This slider hangs from a fixed dovetail and carries a tool stage under it. The datum is the lead screw's axis (x) at the nut's thrust face, with y to the rear and z up.

- Dovetail: shoulders at z -4, 2.4 mm high, 60°, 11 mm across its broad lower end. Over the 15 mm travel it spans x -16.7 to 3.8 at one end, and -1.7 to 18.8 at the other.
- Gib on the +y flank: 16 x 1.15 mm, centred at x 1.3. Four dimples, 2.1 and 6.3 mm each side of its middle, take pressure at z -5.45.
- Nut: 3.5 mm long, 4.6 mm wide, down to z -12.5. An M1.6 screw at z -8.1 draws it to the thrust face.
- Stage bracket: bears at y 5.7, under z -9.6. M2 screws at x 3, z -11.7 and -15.7.
- Below the slider, keep behind y -2.
- Load: 5 N at 90 mm.
- 200 a year.

Fine adjustment hangs on this piece, so it must slide without play and hold 0.45 N m (5 N at 90 mm). It is milled in one piece from 6061-T6 aluminium and anodised black, with no joint between the dovetail and the tab that holds the stage.

The body is 16 mm long, like its gib. That keeps 10.5 mm of dovetail engaged at one end of the travel and 11 mm at the other. Four M1.6 threads in the rear side press the gib, and at least three are always over the dovetail. The groove is 2.52 mm deep, so that the flanks bear and not its floor.

The nut goes in from below, through a 3.8 x 6.4 mm pocket. The width keeps the 0.8 mm corner radii clear of the nut's square edges. A hole along the slider takes the nut's long screw.

A 6 x 6.5 mm tab reaches 8.2 mm down. One side backs the nut's lower end, and the rear takes the stage's two M2 screws. At its root the knock gives about 12 MPa.

The model, in CadQuery:

```python
"""X slider. The origin is on the lead screw's axis, and the nut's thrust face, the brief's datum, is at x = 5.2."""

from math import radians, tan
import cadquery as cq

SIDES = (-1, 1)
PITCH = {1.6: 0.35, 2: 0.4, 2.5: 0.45, 3: 0.5}  # ISO metric coarse
CLEARANCE = {1.6: 1.8, 2: 2.2, 2.5: 2.7, 3: 3.4}
DRILL_POINT = 140
EDGE = 0.3  # broken edges and lead-ins
PLAY = 0.03  # running fits


def point_length(d, angle=DRILL_POINT):
    return d / 2 / tan(radians(angle / 2))


def block(x, y, z):
    return cq.Workplane("XY", origin=(x[0], y[0], z[0])).box(x[1] - x[0], y[1] - y[0], z[1] - z[0], centered=False)


def tapped(at, d, depth):
    """A blind tapped hole toward -y, with the core drilled deeper than the thread."""
    core = d - PITCH[d]
    drilled = depth + 1.6 * PITCH[d]
    profile = [
        (0, 0),
        (d / 2, 0),
        (d / 2, -depth),
        (core / 2, -depth),
        (core / 2, -drilled),
        (0, -drilled - point_length(core)),
    ]
    return cq.Workplane("XY", origin=at).polyline(profile).close().revolve(360, (0, 0), (0, 1))


DOVETAIL_H, DOVETAIL_ANGLE, DOVETAIL_FLOOR, LIP_LAND = 2.4, 60, 0.15, 0.35
FLANK = tan(radians(90 - DOVETAIL_ANGLE))
GROOVE_H = DOVETAIL_H + DOVETAIL_FLOOR
WIDE = 11
GIB_ROOM = 1.2
GIB_SCREW_H = 1.45
GIB_TIP = 1.8
SHORT_GIB, SHORT_GIB_SCREWS = 16, (-6.3, -2.1, 2.1, 6.3)  # three screws of a gib, at least, are always over its dovetail


def neck(top):
    """Half the width of a dovetail at its root."""
    return top / 2 - DOVETAIL_H * FLANK


def groove_flanks(top, gib_side):
    """Where the two flanks of the mating groove meet the plane of the shoulders."""
    return [side * (neck(top) + PLAY + GIB_ROOM * (side == gib_side)) for side in SIDES]


def groove(top, gib_side):
    left, right = groove_flanks(top, gib_side)
    land = LIP_LAND / FLANK
    lip = lambda foot, way: [(foot + way * LIP_LAND, 0), (foot + way * LIP_LAND, land), (foot + way * GROOVE_H * FLANK, GROOVE_H)]
    return lip(right, 1) + lip(left, -1)[::-1]


STAGE_Y = 8  # this and the two origins are places in the whole machine; only the origins' heights are used here
X_ORIGIN = (3.3, STAGE_Y, -23.5)
X_SHOULDER = -4
X_SLIDER_X, X_SLIDER_Y, X_SLIDER_BOTTOM = (-1.5, SHORT_GIB - 1.5), (-7, 8.7), -9.6
NUT_L = 3.5
NUT_FACE = 5.2
NUT_SEAT_W = 6.4
NUT_SEAT_R = 0.8
NUT_SEAT_X = (NUT_FACE - NUT_L - EDGE, NUT_FACE)
X_FLOOR = X_SHOULDER - GROOVE_H
NUT_SCREW_Z = (X_FLOOR + X_SLIDER_BOTTOM) / 2
X_GIB_X = X_SLIDER_X[0] + SHORT_GIB / 2
TAB_X, TAB_Y, TAB_SCREWS_Z = (NUT_FACE, NUT_FACE + 6), (-0.8, 5.7), (-11.7, -15.7)  # the tab stays behind y = -2
FINE_Z_ORIGIN = (-12.9, 10.5, -41.3)
TAB_BOTTOM = FINE_Z_ORIGIN[2] - X_ORIGIN[2]
X_GIB_TIP = neck(WIDE) + GIB_TIP

half, left = NUT_SEAT_W / 2, X_SLIDER_X[0]

dovetail_groove = (
    cq.Workplane("YZ", origin=(left, 0, 0))
    .polyline([(u, X_SHOULDER - w) for u, w in groove(WIDE, 1)])
    .close()
    .extrude(X_SLIDER_X[1] - left)
)
seat = block(NUT_SEAT_X, (-half, half), (X_SLIDER_BOTTOM, X_FLOOR)).edges("|Z").fillet(NUT_SEAT_R)
nut_screw_hole = (
    cq.Workplane("YZ", origin=(NUT_FACE, 0, NUT_SCREW_Z))
    .circle(CLEARANCE[1.6] / 2)
    .extrude(X_SLIDER_X[1] - NUT_FACE)
)
gib_screw_holes = (
    cq.Workplane("XZ", origin=(X_GIB_X, X_SLIDER_Y[1], X_SHOULDER - GIB_SCREW_H))
    .pushPoints([(x, 0) for x in SHORT_GIB_SCREWS])
    .circle(1.6 / 2)
    .extrude(X_SLIDER_Y[1] - X_GIB_TIP + 0.5)
)

part = (
    block(X_SLIDER_X, X_SLIDER_Y, (X_SLIDER_BOTTOM, X_SHOULDER - PLAY))
    .cut(dovetail_groove)
    .cut(seat)
    .union(block(TAB_X, TAB_Y, (TAB_BOTTOM, X_SLIDER_BOTTOM)))
    .cut(nut_screw_hole)
    .cut(gib_screw_holes)
)
for z in TAB_SCREWS_Z:
    part = part.cut(tapped((sum(TAB_X) / 2, TAB_Y[1], z), 2, 4.2))

result = part
```
